- One of two toothed discs that drive a robot's track; 2,000 needed a year.
- Track: pitch 8.3 mm, round hinge barrels of 3.4 mm diameter centred on the pins. One turn must lay down 166 mm.
- The disc runs in a strip 5.6 mm wide, free of other link material, at the track's edge.
- It slides onto a hexagon bar, 12 mm across flats, and must be able to take 2.4 N m from it in a jam.
- Three M3 standoffs, 5 mm across flats, equally spaced on a 22 mm circle, join it to its partner, which meshes with the same links. The teeth of both must line up.
- Dusty indoor floors; keep it light.

At 8.3 mm pitch, 166 mm a turn means 20 teeth on a 53.1 mm pitch circle. The tips stand at 57 mm and are rounded so that barrels slide in. The gullets have a 2.5 mm radius, wider than the 1.7 mm barrel, which leaves room as the chain wears.

A flat profile with a hexagon in it suits laser cutting, here from 2 mm 5052-H32; tumbling then rounds the teeth. The hexagon is 12.2 across flats and slides on without fitting. If it carries the full 2.4 N m, each corner presses with about 2,400 / (6 x 3.3) = 120 N.

Twenty teeth don't divide by three screws, so the disc fits its partner in phase in only one of three positions. A 3 mm index hole, in line with one screw and one tooth, shows which. Three curved windows save weight and leave 5.7 mm of rim below the gullets.

CAD program (build123d, mm):

```python
"""Inner sprocket disc."""

from collections import namedtuple
from math import cos, hypot, pi, radians, sin
from build123d import *

Thread = namedtuple("Thread", "d pitch core clear")
M3 = Thread(3, 0.5, 2.5, 3.4)
LINK_PITCH = 8.3
KNUCKLE_R = 1.7  # of the track's hinge barrels
HINGE_PLAY = 0.2
DISC_T = 2
TEETH = 20
TOOTH_ANGLE = 360 / TEETH
PITCH_R = LINK_PITCH / 2 / sin(pi / TEETH)
ROOT_R = PITCH_R - KNUCKLE_R - HINGE_PLAY / 2
TIP_D = 57
GULLET_R, FLANK_ANGLE, TIP_ROUND = 2.5, 24, 0.7
SPROCKET_PCD = 22
SPROCKET_WINDOW = (10.5, 19, 70)
WINDOW_ROUND = 1
INDEX_R, INDEX_D = 19, 3
SPACERS = 3
COUPLER_AF = 12
COUPLER_PLAY = 0.2
KEY_AF = COUPLER_AF + COUPLER_PLAY


def polar(radius, angle):
    return radius * cos(radians(angle)), radius * sin(radians(angle))


def window_sketch(inner, outer, span):
    """A curved window, half-way between two spacers."""
    first, middle, last = (180 / SPACERS + k * span / 2 for k in (-1, 0, 1))
    with BuildSketch() as window:
        with BuildLine():
            ThreePointArc(polar(outer, first), polar(outer, middle), polar(outer, last))
            Line(polar(outer, last), polar(inner, last))
            ThreePointArc(polar(inner, last), polar(inner, middle), polar(inner, first))
            Line(polar(inner, first), polar(outer, first))
        make_face()
        fillet(window.vertices(), WINDOW_ROUND)
    return window.sketch


def sprocket_sketch():
    """What both sprocket discs share. The index hole lies on x, in line with a spacer and a tooth."""
    window = window_sketch(*SPROCKET_WINDOW)
    with BuildSketch() as gullet:
        with BuildLine():
            seat = CenterArc((ROOT_R + GULLET_R, 0), GULLET_R, 90 + FLANK_ANGLE, 180 - 2 * FLANK_ANGLE)
            upper = PolarLine(seat @ 0, 2 * GULLET_R, FLANK_ANGLE)
            lower = PolarLine(seat @ 1, 2 * GULLET_R, -FLANK_ANGLE)
            Line(upper @ 1, lower @ 1)
        make_face()
    with BuildSketch() as disc:
        Circle(TIP_D / 2)
        with PolarLocations(0, TEETH, TOOTH_ANGLE / 2):
            add(gullet.sketch, mode=Mode.SUBTRACT)
        fillet(disc.vertices().filter_by(lambda v: hypot(v.X, v.Y) > TIP_D / 2 - TIP_ROUND), TIP_ROUND)
        with PolarLocations(0, SPACERS):
            add(window, mode=Mode.SUBTRACT)
        with PolarLocations(SPROCKET_PCD / 2, SPACERS):
            Circle(M3.clear / 2, mode=Mode.SUBTRACT)
        with Locations((INDEX_R, 0)):
            Circle(INDEX_D / 2, mode=Mode.SUBTRACT)
    return disc.sketch


def hexagon_sketch(across_flats):
    """Two flats face +x and -x."""
    with BuildSketch() as hexagon:
        RegularPolygon(across_flats / 2, 6, major_radius=False, rotation=30)
    return hexagon.sketch


outline, key = sprocket_sketch(), hexagon_sketch(KEY_AF)
with BuildPart() as disc:
    extrude(outline, amount=DISC_T)
    extrude(key, amount=DISC_T, mode=Mode.SUBTRACT)  # keys onto the coupler

result = disc.part
```
